Six tubes of 20 mm hang in a row at 56 mm pitch in a bottle-gripping head, screwed into an air bar at the top. Each carries a gripper whose tip is 496 mm below that bar. We need a part that steadies all six where they leave the head, with its middle 73 mm under the bar. A bottle that catches may push one tip sideways with 50 N. The head's two side plates stand 80 mm apart; each is 10 mm thick and has clearance holes for M6 at this height, 112 mm to both sides of the middle. Its end plates leave 324 mm between them. The tubes are put in from below after the head is built. The head gets wet, and 400 are made yearly.

One bar across the head can steady the tubes and tie the side plates together. I saw it from 6061-T6 flat bar of 80 by 20 mm, 324 mm long, so it fills the space between the plates, and hard anodise it against wear and wet.

Six holes of 20.5 mm take the tubes. The half millimetre lets them pass easily from below, and allows for small errors of pitch between this bar and the air bar. A tube therefore swings slightly before the guide bears.

With 50 N at the tip, the guide holds back about 50 · 496 / 73 = 340 N. Spread over 20 by 20 mm of hole, that is under 1 MPa.

Each long edge has two M6 threads, 13 mm deep, at 112 mm from the middle. That is halfway between two tubes, where there is most metal.

The part in CadQuery (millimetres):

```python
"""Stem guide."""

import math
import cadquery as cq

DRILL_POINT = 118

HEAD_L = 340
HEAD_W = 80
END_T = 8
BAR_L = HEAD_L - 2 * END_T
GUIDE_H = 20
BOTTLES = [(56 * (k - 2.5), 0) for k in range(6)]
STEM_D = 20

# M6 tapped holes in the long sides of the bar
TAP_D = 6
TAP_PITCH = 1  # ISO 261
TAP_THREAD = 13
TAP_DEPTH = TAP_THREAD + 3 * TAP_PITCH
TAP_X = [-112, 112]


def tapped_hole():
    """The metal that a tapped hole takes away, sunk from the +Y side at x = 0."""
    face = HEAD_W / 2
    r = (TAP_D - TAP_PITCH) / 2
    point = r / math.tan(math.radians(DRILL_POINT / 2))
    return (
        cq.Workplane("XY")
        .polyline([
            (0, face + 1),
            (TAP_D / 2, face + 1),
            (TAP_D / 2, face - TAP_THREAD),
            (r, face - TAP_THREAD),
            (r, face - TAP_DEPTH),
            (0, face - TAP_DEPTH - point),
        ])
        .close()
        .revolve(360, (0, 0, 0), (0, 1, 0))
    )


part = (
    cq.Workplane("XY")
    .box(BAR_L, HEAD_W, GUIDE_H)
    .faces(">Z")
    .workplane(origin=(0, 0, 0))
    .pushPoints(BOTTLES)
    .hole(STEM_D + 0.5)
)

for x in TAP_X:
    hole = tapped_hole().translate((x, 0, 0))
    part = part.cut(hole).cut(hole.mirror("XZ"))

result = part
```
